- A lamp ring on a robot's chest that glows red around a push button. 100 a year.
- Datum: the seat in a black bezel, with z outward.
- Bezel: a recess of 52.2 mm diameter and 2.5 mm depth in front of the seat, and behind it a bore of 45.2 mm, 9 mm long.
- Button: 16 mm thread, 18 mm long, with a 22 mm flange. Its head stands 9 mm above its seat, and should end about level with the bezel's rim.
- Its nut behind is 19 mm across flats and 2.5 mm thick.
- Light comes from a flat ring of LEDs, 25 mm inside and 40 outside, fixed behind the lens around that nut.
- Visitors press with a thumb, up to 50 N, and cloths wipe over it.

One piece can be lens, light guide and button mount, so I turn it from red acrylic rod. At 100 a year that needs no tool, and the colour goes right through.

A flange of 52 by 2 mm drops into the bezel's recess and takes the thumb's push on its seat. It ends 0.5 mm below the rim, where cloths and sleeves scrape less. Behind it the 45 mm body fills the bore and reaches 10.5 mm back, just past the bezel, so the LED ring can be glued flat to its end.

The front is a dish. It narrows from 45 mm to a floor of 24 mm, which seats the button's 22 mm flange. That floor lies at z −6.5, so the 9 mm head ends at 2.5, level with the rim, and the slope leaves room for a thumb.

The floor is 4 mm thick with a 16.2 mm hole, and the nut clamps it inside the LED ring. Light from the ring leaves through the sloping face.

The part in CadQuery (millimetres):

```python
"""Ring lens. z points outward, and the origin lies 1.5 mm behind the bezel's seat, which is at z = 1.5 here."""

import cadquery as cq


def turned(points):
    """A turned piece from its half section (radius, z)."""
    return cq.Workplane("XZ").polyline(points).close().revolve(360, (0, 0, 0), (0, 1, 0))


def bezel_outside(spigot, length, d, rim):
    """From the end of the spigot to the face of the rim."""
    return [(spigot / 2 - 0.5, -length), (spigot / 2, 0.5 - length), (spigot / 2, 0), (d / 2, 0), (d / 2, rim)]


RING_LENS_D, RING_LENS_BODY, RING_LENS_FLOOR, RING_LENS_BACK, BUTTON_HOLE = 52, 45, -5, -9, 16.2
RING_LENS_OUTSIDE = [(r, z + 1.5) for r, z in bezel_outside(RING_LENS_BODY, 1.5 - RING_LENS_BACK, RING_LENS_D, 2)]
RING_LENS_INSIDE = [(RING_LENS_BODY / 2, 3.5), (12, RING_LENS_FLOOR), (BUTTON_HOLE / 2, RING_LENS_FLOOR), (BUTTON_HOLE / 2, RING_LENS_BACK)]

lens = turned(RING_LENS_OUTSIDE + RING_LENS_INSIDE)

result = lens
```
